- Turns the cross axle of a toy gearbox: 0.147 N m lasting, 0.22 N m for moments, both ways.
- Datum: the worm's axis plane, square to the axle; distances along the axle, in mm.
- Worm: nylon, single start, right hand, lead 2.2, pitch diameter 4.8, 25 degrees. Centres 6.5 apart. The ratio is 12.
- Axle: steel hexagon, 3.0 across flats. It is pushed through last and must stay put.
- Bearings: two ABS bores, from 2.65 to 7.0 on each side, 5.8 across at the inner end and 5.64 at the outer. They also locate the wheel sideways.
- Room between them: 10.2 across.
- Assembly: the worm is already in place, and the wheel slides in beside it along the axle's direction.
- Greased, slow, indoors. 30,000 a year.

Straight teeth would touch the worm near a point; fully hollow ones couldn't slide in beside it. So the teeth are half-throated. On one side of the middle the flanks wrap round the thread, and on the other they run on straight. The wheel goes in straight side first, and the same shape leaves a two-plate mould without slides.

At the pitch radius of 4.2 mm the rated torque puts 147 / 4.2 = 35 N on the teeth. They are short, with tips 9.6 mm across and 5.0 mm wide, which leaves 0.15 mm of float on each side.

The journals are part of the wheel: 5.6 mm across at the teeth, tapering by 1 degree a side like the bores, out to 7.2 mm. Acetal runs well in the greased ABS bores, so no bushes are needed.

The hexagon socket is 3.04 mm across and carries the torque on its flats over nearly all of its 14.4 mm. Three small crush ribs in its middle grip the axle, so it can be pushed through by hand tools and stays.

The part in FreeCAD (millimetres):

```python
"""Worm wheel. Half-throated teeth between two journals; the socket takes a 3 mm hexagon."""

import FreeCAD as App
import Part
from FreeCAD import Vector
from math import acos, cos, pi, radians, sin, tan

ROUND_DRAFT = 1.0
GAP = 0.1  # the socket's lead-in cones start so far inside the axle's flats
SEAT = 0.04  # on the diameter of a seat that a metal part slides into
LEAD_IN = 0.3
WORM_MODULE, WORM_PRESSURE_ANGLE, WORM_ADDENDUM, WORM_WHEEL_ADDENDUM, WORM_ROOT_GAP = 0.7, 25, 0.8, 1.0, 0.14
WORM_WHEEL_TEETH = 12
WORM_WHEEL_SHIFT = -0.15
WORM_WHEEL_THINNING = 0.1
THROAT_R, THROAT_WIDTH = 3.0, 2.0  # the wheel's teeth wrap round the worm so far from their middle plane
HOLLOWS = (-0.6, 0.9)  # from that plane to where each flank is hollowest; the worm's lead sets the two apart
WORM_WHEEL_R = WORM_MODULE * (WORM_WHEEL_TEETH / 2 + WORM_WHEEL_SHIFT)
WORM_WHEEL_TIP_R = WORM_WHEEL_R + WORM_MODULE * WORM_WHEEL_ADDENDUM
WORM_WHEEL_WIDTH, JOURNAL_D, JOURNAL_LENGTH = 5.0, 5.6, 14.4
HEX_AF = 3.0
CRUSH, CRUSH_R = 0.05, 0.6  # three round ribs in each hexagon socket give so much, and grip the axle
WHEEL_GRIP = 3.0


def polar(r, angle, z=0.0):
    return Vector(r * cos(angle), r * sin(angle), z)


def tooth_outline(teeth, module, pressure_angle, thickness, root, foot, tip, turn=0.0):
    """Involute teeth whose roots are round up to `foot`, the first at `turn`; each flank is one arc through three points of the involute."""
    alpha = radians(pressure_angle)
    pitch = module * teeth / 2
    base = pitch * cos(alpha)

    def half_angle(r):
        roll = acos(min(base / r, 1))
        return thickness / 2 / pitch + tan(alpha) - alpha - tan(roll) + roll

    start = max(base, foot)
    flank = [(r, half_angle(r)) for r in (start, 0.6 * start + 0.4 * tip, tip)]
    step, shoulder = 2 * pi / teeth, half_angle(start)
    curves = []
    for middle in (turn + k * step for k in range(teeth)):
        rising = [polar(r, middle - a) for r, a in flank]
        falling = [polar(r, middle + a) for r, a in reversed(flank)]
        if start > foot:
            curves.append(Part.LineSegment(polar(foot, middle - shoulder), rising[0]))
        curves.append(Part.Arc(*rising))
        curves.append(Part.Arc(rising[-1], polar(tip, middle), falling[0]))
        curves.append(Part.Arc(*falling))
        if start > foot:
            curves.append(Part.LineSegment(falling[-1], polar(foot, middle + shoulder)))
        curves.append(Part.Arc(polar(foot, middle + shoulder), polar(root, middle + step / 2), polar(foot, middle + step - shoulder)))
    return Part.Wire([curve.toShape() for curve in curves])


def hex_socket(z0, z1, grip_from, grip_to):
    """A socket along z for the 3 mm hexagon. Its flats carry the torque over their whole length; a crush rib on every other one holds the axle in."""
    corner_r = (HEX_AF + SEAT) / 2 / cos(pi / 6)
    corners = [polar(corner_r, radians(60 * k), z0) for k in range(6)]
    hole = Part.Face(Part.makePolygon(corners + corners[:1])).extrude(Vector(0, 0, z1 - z0))
    ribs = [
        Part.makeCylinder(CRUSH_R, grip_to - grip_from, polar(HEX_AF / 2 - CRUSH + CRUSH_R, radians(angle), grip_from))
        for angle in (30, 150, 270)
    ]
    return hole.cut(ribs)


def worm_wheel_outline(z):
    """The wheel's teeth at z from their middle plane. Each flank follows the worm's lead and wraps round its thread,
    from the place where it is hollowest toward -z; toward +z it runs on straight, so that the wheel leaves its mould and slides into mesh."""
    slope, pitch = tan(radians(WORM_PRESSURE_ANGLE)), WORM_MODULE * WORM_WHEEL_TEETH / 2
    ahead, behind = (slope * min(z - hollow, 0) ** 2 / (2 * THROAT_R) for hollow in HOLLOWS)
    thickness = WORM_MODULE * (pi / 2 + 2 * WORM_WHEEL_SHIFT * slope) - WORM_WHEEL_THINNING + ahead + behind
    rise = min(z, 0) ** 2 / (2 * THROAT_R + 2 * WORM_MODULE)
    root = WORM_WHEEL_R - WORM_MODULE * WORM_ADDENDUM - WORM_ROOT_GAP + rise
    foot = pitch * cos(radians(WORM_PRESSURE_ANGLE)) + rise / 2 + 0.01
    turn = (ahead - behind) / 2 / pitch
    outline = tooth_outline(WORM_WHEEL_TEETH, WORM_MODULE, WORM_PRESSURE_ANGLE, thickness, root, foot, WORM_WHEEL_TIP_R, turn)
    return outline.translated(Vector(0, 0, z))


end, face = JOURNAL_LENGTH / 2, WORM_WHEEL_WIDTH / 2
throat = Part.makeLoft([worm_wheel_outline(k * THROAT_WIDTH / 4) for k in range(-4, 3)], True, False, False, 8)
bodies = []
for z, to in ((-THROAT_WIDTH, -face), (THROAT_WIDTH / 2, face)):
    bodies.append(Part.Face(worm_wheel_outline(z)).extrude(Vector(0, 0, to - z)))

r = JOURNAL_D / 2 - (end - face) * tan(radians(ROUND_DRAFT))
holes = [hex_socket(-end, end, -WHEEL_GRIP / 2, WHEEL_GRIP / 2)]
for side in (1, -1):
    outward = Vector(0, 0, side)
    bodies.append(Part.makeCone(JOURNAL_D / 2, r, end - 0.2 - face, outward * face, outward))
    bodies.append(Part.makeCone(r, r - 0.2, 0.2, outward * (end - 0.2), outward))
    holes.append(Part.makeCone(HEX_AF / 2 - GAP, HEX_AF / 2 + LEAD_IN, 0.4, outward * (end - 0.4), outward))

wheel = throat.multiFuse(bodies)
result = wheel.cut(holes)
Part.show(result)
```
